Rubber flaps and a rubber skirt on a pool robot are each held along one edge, four edges per robot, so 80,000 strips a year. One design should fit all four.

Each rubber is 2 mm thick and 176 to 200 mm wide. Its edge lies 5 mm behind a line of three collars, at −76, 0 and 76 mm from the middle. The collars are 5.9 mm across, pass through the rubber and stand 1.6 mm high; each takes a 2.9 mm screw with a 5.5 mm head. The strip should land on them and so press the rubber by 0.4 mm, also between the screws. On the skirt, tabs begin 5 mm in front of the line, and the strip must not touch them. Three of the strips hang under the hull, where grit scrapes past. Chlorinated and salt water.

The strip spans 38 mm between screws and has to keep the rubber pressed there, so it must be stiff though thin. I choose stainless steel 316, 1.5 mm thick, which also stands salt water and grit.

On the three collars alone it would span 76 mm, and not be stiff enough. Rubber with a modulus of about 2 MPa, pressed by 0.4 of its 2 mm under a 9 mm strip, pushes back with 2 × 0.2 × 9 = 3.6 N per mm of length. That load would bow the strip by 1.3 mm between screws, so it would lift until less than 0.1 mm of the squeeze was left there. So the strip has two more holes, at −38 and 38 mm. Half the span bows about a sixteenth as much, under 0.1 mm, and at least 0.3 mm of squeeze stays.

The two holes need partners on each of the four edges. Of the designers of the pieces that carry the collars I ask two more at −38 and 38 mm, 5.9 mm across and 1.6 mm high like the rest, each with its screw; of the rubbers' designers, 6.3 mm holes to pass them. That makes eight more screws per robot.

It is 9 mm wide. That reaches 4.5 mm to each side of the screws, inside the rubber's edge and 0.5 mm clear of the skirt's tabs. At 172 mm it is shorter than the narrowest rubber, so no bare end sticks out, and it runs on 10 mm past the outer screws.

Five holes of 3.2 mm clear the screws but are smaller than the collars, so the strip lands on them and the squeeze doesn't depend on how hard the screws are driven.

The outline is symmetrical, and either face may lie on the rubber. At 80,000 a year a compound die cuts holes and outline in one stroke; tumbling then takes off the burr, which would cut the rubber.

The model, in CadQuery:

```python
"""Clamp strip."""

import cadquery as cq

SMALL_CLEAR_D = 3.2
STRIP, STRIP_HOLES = (172, 9, 1.5), (-76, -38, 0, 38, 76)  # so close that the rubber hardly bows the strip between screws


result = (
    cq.Workplane("XY")
    .box(*STRIP, centered=(True, True, False))
    .edges("|Z")
    .fillet(1.5)
    .faces("<Z")
    .workplane(origin=(0, 0, 0))
    .pushPoints([(x, 0) for x in STRIP_HOLES])
    .hole(SMALL_CLEAR_D)
)
```
